Each robot has two side brushes, each with its own gearbox, so we need 100,000 of these lids a year. The same lid must serve left and right.

Measure in mm from the brush axis: x toward the motor, z up from the floor. The open gear case ends at z 35; its rim follows a belt of 13.5 radius round x 0 and x 42.
- x 0: nylon output journal, 4 across, with a shoulder 4.5 across at z 31.8; its wheel runs 0.6 mm under the next one.
- x 14 and 28: 2 mm steel pins up to z 37.4; gear faces at z 31.5 and 34.5.
- x 42: the motor stands on the lid, shaft down. It is 24 across and weighs 34 g, with a boss of 7.4 and two M2 screws 17 apart, across x.
- Long ST2.9 screws pass through lid and case into the chassis at (20, ±16.5) and (52, 13).

A jammed brush takes 0.2 N m. Hair and dust stay outside.

The lid does three jobs: it closes the case, steadies the upper ends of the shafts and carries the motor. In a jam the output gear, 11 mm in pitch radius, pushes with 0.2 / 0.011 = 18 N, which the lid shares with the case.

It is moulded in acetal, so the nylon journal can run straight in a 4.2 mm bore, with no bush. The pins slip into 2.03 mm seats.

The gears end at different heights. Bosses 3, 3.3 and 0.3 mm long reach down to them and end 0.2 mm above each, which saves loose washers. The two gears on pins stop on the faces of their bosses. The output shoulder is narrower than the 4.8 mm mouth of its bore, so it can rise about 0.4 mm before it stops on the lead-in; its wheel still clears the next one, 0.6 mm above.

The plate itself is 1.5 mm thick. A 7.5 mm hole centres the motor by its boss, and so sets the mesh of the first pinion. Three ears take the long screws, which clamp lid, case and chassis in one go. Bosses and holes all draw along one line, so the mould needs no slides.

CAD program (build123d, mm):

```python
"""Side gear lid."""

import math
from build123d import *

THIN = 1.5
DRAFT, TALL_DRAFT = 1.0, 0.55
BOSS = 6.6
CLEAR = 3.2
FINE = 0.5
PINION = 12
GEAR_PIN = 2
PIN_SEAT = GEAR_PIN + 0.03
SIDE_TEETH = 44
SIDE_Z, SIDE_DEPTH, SIDE_R, SIDE_EARS = 22, 13, 13.5, [(20, 16.5), (20, -16.5), (52, 13)]
SIDE_STEP = FINE * (SIDE_TEETH + PINION) / 2


def polar(r, angle, about=(0, 0)):
    return about[0] + r * math.cos(math.radians(angle)), about[1] + r * math.sin(math.radians(angle))


def bearing(a, b):
    return math.degrees(math.atan2(b[1] - a[1], b[0] - a[0]))


def disc(d, *at):
    with BuildSketch() as s:
        with Locations(*(at or [(0, 0)])):
            Circle(d / 2)
    return s.sketch


def outline(points, r=0):
    with BuildSketch() as s:
        turn = sum(a[0] * b[1] - b[0] * a[1] for a, b in zip(points, [*points[1:], points[0]]))
        Polygon(*(points if turn > 0 else points[::-1]), align=None)
        if r:
            fillet(s.vertices(), r)
    return s.sketch


def hull(*circles):
    """The outline of a belt round circles (centre, radius), taken anticlockwise."""
    pairs = list(zip(circles, [*circles[1:], circles[0]]))
    normals = [bearing(a, b) - math.degrees(math.acos((ra - rb) / math.dist(a, b))) for (a, ra), (b, rb) in pairs]
    with BuildSketch() as s:
        with BuildLine():
            for k, ((a, ra), (b, rb)) in enumerate(pairs):
                CenterArc(a, ra, normals[k - 1], (normals[k] - normals[k - 1]) % 360)
                Line(polar(ra, normals[k], a), polar(rb, normals[k], b))
        make_face()
    return s.sketch


def prism(sketch, z0, z1, draft=0, plane=Plane.XY):
    """The sketch drawn from z0 to z1; it narrows by the draft on the way."""
    solids = []
    for face in sketch.faces():
        solid = Solid.extrude(Pos(0, 0, z0) * face, (0, 0, z1 - z0))
        if draft:
            sides = [f for f in solid.faces() if f.bounding_box().size.Z > abs(z1 - z0) / 2]
            solid = solid.draft(sides, Plane((0, 0, z0), z_dir=(0, 0, z1 - z0)), draft)
        solids.append(plane.location * solid)
    return solids[0] if len(solids) == 1 else Part(solids)


def pad(sketch, z0, z1, draft=0, plane=Plane.XY):
    add(prism(sketch, z0, z1, draft, plane))


def pocket(sketch, z0, z1, draft=0, plane=Plane.XY):
    add(prism(sketch, z0, z1, draft, plane), mode=Mode.SUBTRACT)


def turned(profile, at=(0, 0)):
    """A profile of (radius, z) points, or a sketch of one, revolved about an upright axis."""
    with BuildPart() as p:
        with BuildSketch(Plane.XZ):
            add(outline(profile) if isinstance(profile, list) else profile)
        revolve(axis=Axis.Z)
    return Pos(*at) * Rot(0, 0, -90) * p.part


def lean(height, draft=TALL_DRAFT):
    return height * math.tan(math.radians(draft))


def bores(spots, mouth, end, d, draft=0):
    """Holes with a lead-in at their mouth."""
    way = math.copysign(0.4, end - mouth)
    hole = turned([(0, mouth), (d / 2 + 0.3, mouth), (d / 2, mouth + way), (d / 2 - lean(abs(end - mouth), draft), end), (0, end)])
    add([Pos(*at) * hole for at in spots], mode=Mode.SUBTRACT)


SIDE_SHAFTS = [(k * SIDE_STEP, 0) for k in range(4)]
SIDE_FACE = (7.4, 17, 2)


def face_screws(face, centre=(0, 0), turn=0):
    return [polar(face[1] / 2, turn + k * 180, centre) for k in range(2)]


def motor_seat(face, centre, turn, mouth, end):
    """The pilot that centres a motor by its boss, and the holes of its screws."""
    bores([centre], mouth, end, face[0] + 0.1)
    pocket(disc(face[2] + 0.2, *face_screws(face, centre, turn)), mouth, end)


def side_plan(less=0):
    return hull((SIDE_SHAFTS[0], SIDE_R - less), (SIDE_SHAFTS[3], SIDE_R - less))


top = SIDE_Z + SIDE_DEPTH
with BuildPart() as p:
    pad(side_plan() + disc(BOSS + 1.2, *SIDE_EARS), top, top + THIN)
    for at, boss, drop, d in zip(SIDE_SHAFTS, (7, 4.4, 4.4), (3, 3.3, 0.3), (4.2, PIN_SEAT, PIN_SEAT)):
        pad(disc(boss, at), top, top - drop, DRAFT)
        bores([at], top - drop, top + THIN, d)
    pocket(disc(CLEAR, *SIDE_EARS), top, top + THIN)
    motor_seat(SIDE_FACE, SIDE_SHAFTS[3], 90, top + THIN, top)

result = p.part
```
